Rain runs down a painted metal plate behind a box of electronics and must not get in where the box's plastic cover meets the plate along its top edge. The cover has a straight recess there, 200 mm long and open above and below, whose floor is 5.7 mm high and stands 2 mm off the plate when the cover is screwed on from the sides. Beyond the recess's ends the cover stands 0.3 mm off the plate, which reaches 1 mm further at each end. Past that edge the plate is notched down to its folded side lips, whose tops lie 0.3 mm below the cover's rim. The cover comes off now and then for service, no pressure acts beyond splashing water, and five seals are needed a year.

The cover's screws enter from the sides, so they add no force against the plate. The seal has to press by its own spring, and lightly enough not to bow a plastic cover. Soft foam does that where solid rubber would push too hard. It is closed-cell EPDM: open cells, squeezed so little, would soak up the rain and let it through.

It is a plain strip 200 × 5 × 3 mm. In the 2 mm gap it is squeezed by a third. It fills the recess's length, and it is 0.7 mm narrower than the recess's floor, whose open edges give the squeezed foam room to spread. Round its ends the strip alone doesn't seal: water would creep through the 0.3 mm seam between cover and plate, and through the one between the cover's rim and the top of each side lip. So before the cover goes on, each end gets a dab of non-setting butyl putty on the plate, 1 mm thick, from the strip out to the plate's edge. Once the cover is on, the notch beside that edge is filled with the same putty, pressed from outside against the plate's edge, the lip's top and the cover's rim. Both need fresh putty after each service.

The strip is cut flat from 3 mm sheet by laser. Glued to the plate, it stays in place when the cover is taken off.

The model, in build123d:

```python
"""Pack gasket."""

from functools import cache
from build123d import *

ADD = Mode.ADD


def outline(*corners):
    """A polygon; a third number at a corner is its radius."""
    face = Face(Wire.make_polygon([c[:2] for c in corners]))
    for x, y, r in (c for c in corners if len(c) > 2 and c[2]):
        face = face.fillet_2d(r, [face.vertices().sort_by_distance((x, y, 0))[0]])
    return face if face.normal_at().Z > 0 else -face


def oblong(x0, x1, y0, y1, r=0):
    return outline((x0, y0, r), (x1, y0, r), (x1, y1, r), (x0, y1, r))


def pad(face, start, end, plane=Plane.XY, mode=ADD):
    """Extrudes a sketch on the plane between two heights."""
    extrude(plane.offset(start) * face, amount=end - start, dir=plane.z_dir, mode=mode)


GASKET_HALF = 100
GASKET_W = 5
GASKET_T = 3


@cache
def make_pack_gasket():
    """Closed-cell EPDM foam. Butyl putty, which isn't drawn, closes the seams beyond its ends."""
    with BuildPart() as gasket:
        pad(oblong(-GASKET_HALF, GASKET_HALF, 0, GASKET_W), 0, GASKET_T)
    return gasket.part


result = make_pack_gasket()
```
